An oil-filled tube on a subsea saw holds the control electronics. This part closes its lower end. The electronics must be wired and tested before the tube goes over them.

Datum: the tube's axis.
- Tube: 200 mm outside, 164 mm bore, six M8 threads on a 183 mm circle in its end.
- Four bulkhead connectors, M20 x 1.5 with a 15 mm shank, each 32 mm across outside.
- The electronics stand on a sheet chassis, with holes for M6 at (±28, -26). Its foot reaches up to y -16.
- The oil stands 0.3 bar above the sea, at any depth to 3,000 m.
- Two a year.

If the chassis and every connector sit on this one part, the tube can slide on last, over finished wiring.

Pressure hardly loads it: 0.03 MPa over the bore is 630 N, about 100 N for each of six M8 screws. Room for threads and seal decides the thickness. I turn it from 6061-T6 as a 25 mm disc with an 18 mm spigot, 0.08 mm smaller than the bore, and anodise it. A groove 3.2 mm deep squeezes a 4 mm O-ring by about a fifth.

The connectors stand in an arc above the centre, at (±54, 4) and (±22, 42). Their holes clear the chassis foot by 10 mm. Neighbours are at least 44 mm apart, which leaves 12 mm between their sleeves. The two M6 threads for the chassis are blind, so they can't leak.

The model, in build123d:

```python
"""Pod cap. It carries the chassis and every connector, so that a pod is wired in the open."""

from math import cos, radians, sin, tan
from build123d import *

PITCH = {3: 0.5, 6: 1, 8: 1.25, 10: 1.5, 12: 1.75, 16: 2, 20: 1.5, 32: 1.5}  # M20 and M32 are fine, for connectors
CLEAR = {3: 3.4, 6: 6.6, 8: 9, 10: 11, 12: 13.5, 16: 17.5}
GLAND_DEPTH = 3.2
GLAND_WIDTH = 4.8
GLAND_START = 4
SPIGOT_PLAY = 0.08
PORT = 20
POD_D = 200
POD_BORE = 164
POD_CIRCLE = 183
POD_CAP, POD_SPIGOT, POD_PORTS = 25, 18, {(-54, 4): PORT, (54, 4): PORT, (-22, 42): PORT, (22, 42): PORT}
CHASSIS_SCREWS = [(-28, -26), (28, -26)]


def outline(points):
    """A face through the points, with its corners rounded or bevelled."""
    turn = sum(a[0] * b[1] - a[1] * b[0] for a, b in zip(points, points[1:] + points[:1]))
    with BuildSketch() as sketch:
        Polygon(*[p[:2] for p in (points if turn > 0 else points[::-1])], align=None)
        for x, y, size in (p for p in points if len(p) == 3):
            corner = sketch.vertices().sort_by_distance((x, y, 0))[0]
            fillet(corner, size) if size > 0 else chamfer(corner, -size)
    return sketch.sketch


def section(points):
    """A half section (radius, height), to revolve about Z."""
    return Plane.XZ * outline(points)


def gland(d, start, way):
    """The corners of an O-ring groove in a spigot."""
    end = start + way * GLAND_WIDTH
    return [(d / 2, start), (d / 2 - GLAND_DEPTH, start), (d / 2 - GLAND_DEPTH, end), (d / 2, end)]


def polar(radius, angle):
    return radius * cos(radians(angle)), radius * sin(radians(angle))


def circle(d, count, start=0):
    return [polar(d / 2, start + 360 * k / count) for k in range(count)]


def on(place, spots, height=0):
    return [place * Pos(x, y, height) for x, y in spots]


def above(spots, height):
    return on(Pos(), spots, height)


def holes(d, spots):
    """Holes along Z through all."""
    with Locations(*spots):
        Hole(d / 2, depth=1000)


def tapped(size, places, depth):
    """Blind threads: the tap drill goes three pitches deeper and ends in its point."""
    core, floor = (size - PITCH[size]) / 2, depth + 3 * PITCH[size]
    with BuildPart(mode=Mode.PRIVATE) as tool:
        revolve(section([(0, 0), (size / 2, 0), (size / 2, -depth), (core, -depth), (core, -floor), (0, -floor - core / tan(radians(59)))]), Axis.Z)
    with Locations(*places):
        add(tool.part, mode=Mode.SUBTRACT)


POD_SCREWS = circle(POD_CIRCLE, 6)
outside = POD_D
bore = POD_BORE
screws = POD_SCREWS
ports = POD_PORTS
mounts = CHASSIS_SCREWS

d = bore - SPIGOT_PLAY
with BuildPart() as cap:
    revolve(section([(0, -POD_CAP), (outside / 2, -POD_CAP, -2), (outside / 2, 0, -0.5), (d / 2, 0), *gland(d, GLAND_START, 1),
                     (d / 2, POD_SPIGOT, -1), (0, POD_SPIGOT)]), Axis.Z)
    holes(CLEAR[8], screws)
    for spot, size in ports.items():
        holes(size, [spot])
    if mounts:
        tapped(6, above(mounts, POD_SPIGOT), 14)

result = cap.part
```
